A toy dragon crouches on a chest. Its right foreleg is a separate piece that a child pushes onto the body.

Positions are (x,y) from the chest's bottom centre, x toward the tail, with depth outward from the middle plane.

- Body: two sockets for 3 mm pegs, 3 mm deep, at (-8.2,91) and (-8.2,81), in faces 19.6 mm out.
- Throat: its side reaches 20.9 mm out from y = 79 up, and slopes in to 19.1 at y = 70. Its rear edge runs from (-17,80) to (-11,73), then straight down. The leg must clear it.
- Chest lid: an arch of 45 mm radius about (0,26.5), under the forearm.
- Claws: a separate piece with a tongue 6.4 long, 2.8 wide and 2.8 high. It enters the foot's front at (-32,63.8), rising 20°, with its underside 2 mm above that corner. Its 2.4 mm peg points outward from a depth of 24.4 mm, 4.6 mm in from the front.
- Handling is the only load. 50,000 a year.

Since only its outside is seen, the leg is an ABS shell with 1.6 mm walls, open toward the body. It is moulded with the parting line at its rim, so the open side lets the core out and no slide is needed.

Two 3 mm pegs, 2.6 mm long, stand on posts inside the shell and stop short of the sockets' floors. Two of them keep the leg from turning.

The upper arm seats 19.6 mm out. The forearm's inner edge is cut back to 21.4, which leaves at least 0.5 mm beside the throat, and its underside follows the lid without touching it. Below y = 74 the cut runs back to x = -10.5, 0.5 mm past the throat's rear edge, and above that it slopes forward along this edge. If it ended at x = -13.6, the rim behind it, at 19.6, would pass the throat with under 0.1 mm near (-12,72.5). A notch in the foot, open on the inner side, takes the claws' tongue with about 0.25 mm above and below. The peg then goes sideways into a socket whose flats crush to hold it.

The part in CadQuery (millimetres):

```python
"""Right foreleg, in the brief's x and y. It is the left one mirrored, so outward is -z."""

import math
import cadquery as cq

WALL = 1.6
DRAFT = 0.7
SHALLOW = 3  # faces to this depth need no draft
GRIP = 0.08  # of a peg between the flats of its socket
LEAD = 0.3  # lead-in chamfer
PEG, SMALL_PEG, PEG_LENGTH = 3, 2.4, 2.6
SOCKET_WALL = 1.2
LEG_SEAT = 19.6
FORELEG_PEGS = [(-8.2, 91), (-8.2, 81)]
UPPER_ARM = [(-10.5, 97), (-5.6, 94), (-4.6, 84), (-5.6, 74.5), (-10.5, 71.2), (-15.4, 74.5), (-16.6, 84), (-15.6, 93.5)]
FOREARM = [(-39, 61, 67, 74.5, 33.5), (-32, 62.6, 67.6, 75.2, 35), (-26, 64.6, 69.5, 75.4, 34.4),
           (-21, 68, 72.5, 77.4, 31.8), (-15, 69.9, 74, 78.6, 30), (-10.5, 71.2, 74.5, 78, 27.6), (-8.5, 73, 74.5, 76.5, 23)]
PAW = ((-32, 63.8), 20, 21.4, 2)  # corner, slant and z of the claws; height of their tongue
ARM_CROWN = ((-10.5, 77), (-10.5, 91), 28.2)
TONGUE = (6.4, 3, 2.8)  # of a claw into its foot


def revolved(profile, at):
    """A solid of revolution about z through (radius, z) points, closed to the axis."""
    points = [(0, profile[0][1]), *profile, (0, profile[-1][1])]
    return cq.Workplane("XZ", origin=(*at, 0)).polyline(points).close().revolve(360, (0, 0), (0, 1))


def taper(z0, z1):
    return abs(z1 - z0) * math.tan(math.radians(DRAFT))


def post(at, d, tip, root):
    """A round post that is d across at its tip and thickens toward its root."""
    return revolved([(d / 2, tip), (d / 2 + taper(tip, root), root)], at)


def peg(at, d, root, tip):
    """A pin with a lead-in at its tip."""
    return revolved([(d / 2, root), (d / 2, tip + LEAD), (d / 2 - LEAD, tip)], at)


def socket(at, d, mouth, floor):
    """A hole for a round peg of d, with a lead-in and eight flats that the peg crushes."""
    flats = (
        cq.Workplane("XY", origin=(*at, mouth - 0.1))
        .polygon(8, (d - GRIP) / math.cos(math.pi / 8))
        .extrude(SHALLOW + 0.1)
    )
    lead_in = revolved([(d / 2 + LEAD, mouth - 0.1), (d / 2 - 0.1, mouth + LEAD)], at)
    core = post(at, d - 0.2 - 2 * taper(mouth, floor), floor, mouth + 1)
    return flats.union(lead_in).union(core)


def smooth(rows, count=20):
    """Rows at even steps, on curves that pass through the given ones without overshooting."""
    steps = [math.hypot(b[0] - a[0], b[-1] - a[-1], b[-2] - a[-2]) for a, b in zip(rows, rows[1:])]
    rates = [[(v - u) / h for u, v in zip(a, b)] for a, b, h in zip(rows, rows[1:], steps)]
    slopes = [rates[0], *([2 * p * q / (p + q) if p * q > 0 else 0 for p, q in zip(a, b)] for a, b in zip(rates, rates[1:])), rates[-1]]
    for i in range(count):
        s, k = i * sum(steps) / (count - 1), 0
        while k < len(steps) - 1 and s > steps[k]:
            s, k = s - steps[k], k + 1
        t, h = s / steps[k], steps[k]
        yield [(1 + 2 * t) * (1 - t) ** 2 * a + t * (1 - t) ** 2 * h * p + t * t * (3 - 2 * t) * b + t * t * (t - 1) * h * q
               for a, b, p, q in zip(rows[k], rows[k + 1], slopes[k], slopes[k + 1])]


def swell(rows, full, base, wall=0):
    """A half body lofted along x through rows (x, bottom, widest, top, z of the crest), from just under z = base.
    full: how square its lower and upper shoulders are (0.55 round, 1 square). With wall: the room inside, shortened at the far end."""
    x0, x1, floor, sections = rows[0][0], rows[-1][0], base - 0.5 - wall / 4, []
    for x, low, mid, high, z in smooth(rows):
        t, w = (x - x0) / (x1 - x0), z - min(wall, 0.5 * (z - base))
        x -= wall * (t ** 6 + 0.1 * (1 - t))
        rims = (low + min(wall, 0.5 * (mid - low)), high - min(wall, 0.5 * (high - mid)))
        edges = []
        for rim, k in zip(rims, full):
            lean = math.copysign(min(0.04 * k * (w - floor), 0.3 * abs(mid - rim)), mid - rim)
            edges.append(cq.Edge.makeBezier([
                cq.Vector(x, rim, floor),
                cq.Vector(x, rim + lean, floor + k * (w - floor)),
                cq.Vector(x, mid + k * (rim + lean - mid), w),
                cq.Vector(x, mid, w),
            ]))
        edges.append(cq.Edge.makeLine(cq.Vector(x, rims[0], floor), cq.Vector(x, rims[1], floor)))
        sections.append(cq.Wire.assembleEdges(edges))
    return cq.Workplane(obj=cq.Solid.makeLoft(sections))


def pillow(points, crown, base, full, wall=0):
    """A dome lofted from a curved outline just under z = base up to its crown: a ridge from one point to another, and its z.
    With wall: the room inside."""
    rim, a, b, top = [cq.Vector(*p) for p in points], cq.Vector(*crown[0]), cq.Vector(*crown[1]), crown[2]
    inward = [cq.Vector(0, 0, 1).cross(q - p).normalized() for p, q in zip(rim[-1:] + rim, rim[1:] + rim[:1])]
    way = math.copysign(wall, sum(p.cross(q).z for p, q in zip(rim, rim[1:] + rim[:1])))
    rim = [p + n * way for p, n in zip(rim, inward)]
    ridge = b - a
    aims = [a + ridge * (0.5 + 0.5 * math.tanh(2 * (p - a).dot(ridge) / max(ridge.Length ** 2, 1) - 1)) for p in rim]
    floor, sections = base - 0.5 - wall / 4, []
    for k in range(10):
        t = math.radians(9.2 * k)
        radius = (math.cos(t) ** full + math.sin(t) ** full) ** (-1 / full)
        size, z = radius * math.cos(t) * (1 - 0.06 * math.sin(t)), floor + (top - wall - floor) * radius * math.sin(t)
        curve = cq.Edge.makeSpline(
            [q + (p - q) * size + cq.Vector(0, 0, z) for p, q in zip(rim, aims)],
            periodic=True,
            parameters=list(range(len(rim) + 1)),
        )
        sections.append(cq.Wire.assembleEdges([curve]))
    return cq.Workplane(obj=cq.Solid.makeLoft(sections))


def foot_front(foot, inset):
    return (
        cq.Workplane(foot)
        .workplane(offset=45)
        .moveTo((inset - 20) / 2, 5.5)
        .rect(inset + 20, 21)
        .extrude(-30, taper=DRAFT)
    )


def limbs(foot, wall):
    arm = pillow(UPPER_ARM, ARM_CROWN, LEG_SEAT, 2.5, wall)
    forearm = swell(FOREARM, (0.85, 0.8), LEG_SEAT, wall).cut(foot_front(foot, wall + 0.3))
    return arm.union(forearm)


def make_left_foreleg():
    """A shell that is open toward the body, with two pegs for it and a socket for the claws."""
    (at, angle, z, lift), (length, wide, high) = PAW, TONGUE
    slant = math.radians(angle)
    foot = cq.Plane(origin=(*at, 0), xDir=(math.cos(slant), math.sin(slant), 0), normal=(0, 0, 1))
    seat = foot.toWorldCoords((length - 1.8, lift + high / 2)).toTuple()[:2]

    room = limbs(foot, WALL)
    for spot in FORELEG_PEGS:
        room = room.cut(post(spot, PEG + 0.8, LEG_SEAT, 40))
    room = room.cut(post(seat, SMALL_PEG + 2 * SOCKET_WALL + 0.3, z + wide, 40))

    below = cq.Workplane("XY").box(300, 300, LEG_SEAT, centered=(True, True, False))
    shell = limbs(foot, 0).cut(room).cut(below)

    # The inner edge is cut back beside the throat, to 0.5 past its rear edge
    inside = (
        cq.Workplane("XY", origin=(0, 0, LEG_SEAT - 1))
        .polyline([(-45, 55), (-10.5, 55), (-10.5, 74), (-17, 81), (-45, 81)])
        .close()
        .extrude(z - LEG_SEAT + 1)
    )
    shell = shell.cut(inside)

    # Notch and socket for the claws' tongue, and pegs for the body
    notch = (
        cq.Workplane(foot)
        .workplane(offset=LEG_SEAT - 1)
        .moveTo((length + 0.4 - 1) / 2, lift + high / 2)
        .rect(length + 0.4 + 1, high + 0.6)
        .extrude(z + wide - LEG_SEAT + 1, taper=DRAFT)
    )
    shell = shell.cut(notch).cut(socket(seat, SMALL_PEG, z + wide, z + wide + 6))
    for spot in FORELEG_PEGS:
        shell = shell.union(peg(spot, PEG, LEG_SEAT + 0.2, LEG_SEAT - PEG_LENGTH))
    return shell


result = make_left_foreleg().mirror("XY")
```
